An underwater glider of 240 mm hull diameter needs its port wing, 20 a year. Measure x aft from the root's leading edge and y outward from the hull's axis. The wing lies on a ledge that runs from x = 20 to 170 and out to y = 138, with its flat top 2.5 mm below the axis and a 4 mm fillet against the hull. It has five 5.5 mm holes for M5 screws at y = 131 and x = 35, 60, 90, 125 and 155.

In sea water at 0.5 m/s the wing must lift about 2.7 N, upward or downward. On deck somebody may lift the glider's side by it, with 150 N at y = 550. The tip may reach y = 675.

The lift is tiny and acts both ways, so a flat plate does. From hull to tip it has 0.065 m²; at 0.5 m/s the dynamic pressure is 128 Pa, which asks for a lift coefficient of 0.33.

Deck handling sets the thickness. 150 N at 419 mm from the screws gives 63 N m. At that line the chord is 176 mm, and five countersinks leave at least 118 mm. In 5 mm plate that makes 128 MPa, which 6061-T6 bears comfortably.

I rout the wing from sheet, since an outline needs no tooling. The chord tapers from 178 to 95 mm, which keeps area near the root, where it bends the plate least. The trailing edge is square to the hull. Wetted edges are rounded by 2 mm from both sides. The root stands 0.3 mm off the hull, and a 2.5 mm chamfer under it makes room for the ledge's fillet, all but about 0.2 mm at the chamfer's lower corner, which must be eased at fitting. Screw heads sink 0.2 mm below the surface.

The part in CadQuery (millimetres):

```python
"""Port wing. From the root's leading edge, on the hull's axis; x runs aft, z up, and outward is -y."""

import cadquery as cq

CLEAR = {3: 3.4, 4: 4.5, 5: 5.5, 6: 6.6, 8: 9}
SUNK = 0.2  # countersunk heads lie this far under the surface
HULL_R = 120
WING_X, WING_ROOT, WING_TIP, WING_REACH, WING_T = 2250, 178, 95, 595, 5
WING_GAP, WING_CHAMFER = 0.3, 2.5
WING_SCREWS, WING_SCREW_Y = (-60, -35, -5, 30, 60), 131  # unevenly spaced, so that the other side's wing can't be bolted on back to front
LEDGE_X = 2345
EDGE_R = 2  # on the wetted edges


def countersunk(body, z, points, d, depth):
    return (
        body.copyWorkplane(cq.Workplane("XY", origin=(0, 0, z + 1)))
        .pushPoints(points)
        .cskHole(CLEAR[d], 2 * (1.12 * d + SUNK + 1), 90, depth + 1)
    )


root = HULL_R + WING_GAP
plate = (
    cq.Workplane("XY")
    .polyline([(WING_ROOT - WING_TIP, -WING_REACH), (WING_ROOT, -WING_REACH), (WING_ROOT, -root), (0, -root)])
    .close()
    .extrude(WING_T / 2, both=True)
    .faces("|Z")
    .edges("not >Y")
    .fillet(EDGE_R)
)
plate = plate.cut(
    cq.Workplane("YZ")
    .center(-root, -WING_T / 2)
    .polygon(4, 2 * WING_CHAMFER)
    .extrude(WING_ROOT + 1, both=True)
)
plate = countersunk(plate, WING_T / 2, [(LEDGE_X - WING_X + x, -WING_SCREW_Y) for x in WING_SCREWS], 5, WING_T + 1)

result = plate
```
